How freely the shin of an artificial leg swings depends on one air valve, and this is its moving part. The air comes through a hole 1.5 mm across, whose sharp edge is the datum, into a 4 mm bore, and leaves by a 1.5 mm side hole centred 3.6 mm behind the edge. A small linear motor behind gives 10 N and moves 1 mm each way from its middle position, where its shaft ends 10 mm behind the edge in an M2 thread. Fully forward the valve is shut, fully back it is wide open, and between them the flow must change by degrees. Pressure reaches 17 bar in walking and 140 bar for a moment in a fall, and no air may reach the motor. 250 a year are needed.

Fine control asks for a slim cone in a sharp-edged hole. I give it 15 degrees to a side: each tenth of a millimetre that the motor moves opens the ring gap by about 0.03 mm. In the middle position the cone is 1.5 mm thick 0.7 mm behind the edge, so 0.7 mm of travel forward shuts it, and full travel back takes the tip out of the hole altogether. That leaves 0.3 mm in hand. With a cone that met the edge only at the end of the travel, a hole drilled 0.05 mm too wide would need it 0.09 mm further forward than the motor goes, and the valve would leak. The motor stops on the edge, and fully back the tip is still 0.4 mm clear of the hole.

Shut, 17 bar push back with 3 N of the motor's 10. In a fall 140 bar make 25 N; whether the motor holds that is to be tested.

Behind the cone the stem is 2.2 mm thick, so the air has room to reach the side hole. The guiding part, 3.97 mm across, begins far enough back to leave that hole free even when shut. It carries a 1 mm O-ring that keeps air from the motor. An M2 end screws into the shaft. I turn it in one piece from stainless steel 303.

CAD program (CadQuery, mm):

```python
"""Air needle in its middle position: the tip points up (+z), and the hole's sharp edge lies at z = -2."""

import math
import cadquery as cq

RUN = 0.03
LEAD = 0.3
LEAST_RELIEF = 1.2
SQUEEZED = 0.82
GROOVE = 1.35  # a groove's width over the cord
NEEDLE_D = 4
NEEDLE_SEAT = 1.5
NEEDLE_LIFT = 1

NEEDLE_SEAT_Z = -2
NEEDLE_FOOT, NEEDLE_RING_Z, NEEDLE_TAPER = -12, -9.8, math.tan(math.radians(15))
NEEDLE_SPARE = 0.3  # the travel that the motor has in hand when the cone meets the edge
NEEDLE_SHUT = NEEDLE_SEAT_Z - NEEDLE_LIFT + NEEDLE_SPARE  # where the cone is as wide as its seat

# A threaded end with its relief and chamfer
d, pitch, tip = 2, 0.4, NEEDLE_FOOT - 3
root = d / 2 - 0.7 * pitch
relief = NEEDLE_FOOT - max(1.5 * pitch, LEAST_RELIEF)

# The groove of an O-ring that seals in that bore
cord = 1
r = (NEEDLE_D - RUN) / 2
groove_r = NEEDLE_D / 2 - SQUEEZED * cord
width = round(GROOVE * cord, 1)

needle = (
    cq.Workplane("XZ")
    .polyline([
        (0, tip),
        (root, tip),
        (d / 2, tip + 0.7 * pitch),
        (d / 2, relief),
        (root, relief),
        (root, NEEDLE_FOOT),
        (r - 0.2, NEEDLE_FOOT),
        (r, NEEDLE_FOOT + 0.2),
        (r, NEEDLE_RING_Z - width / 2),
        (groove_r, NEEDLE_RING_Z - width / 2),
        (groove_r, NEEDLE_RING_Z + width / 2),
        (r, NEEDLE_RING_Z + width / 2),
        (r, -7.8 - LEAD),
        (r - LEAD, -7.8),
        (1.1, -7.8),
        (1.1, NEEDLE_SHUT - (1.1 - NEEDLE_SEAT / 2) / NEEDLE_TAPER),
        (NEEDLE_SEAT / 2 - 1.3 * NEEDLE_TAPER, NEEDLE_SHUT + 1.3),
        (0, NEEDLE_SHUT + 1.3),
    ])
    .close()
    .revolve(360, (0, 0, 0), (0, 1, 0))
)

result = needle
```
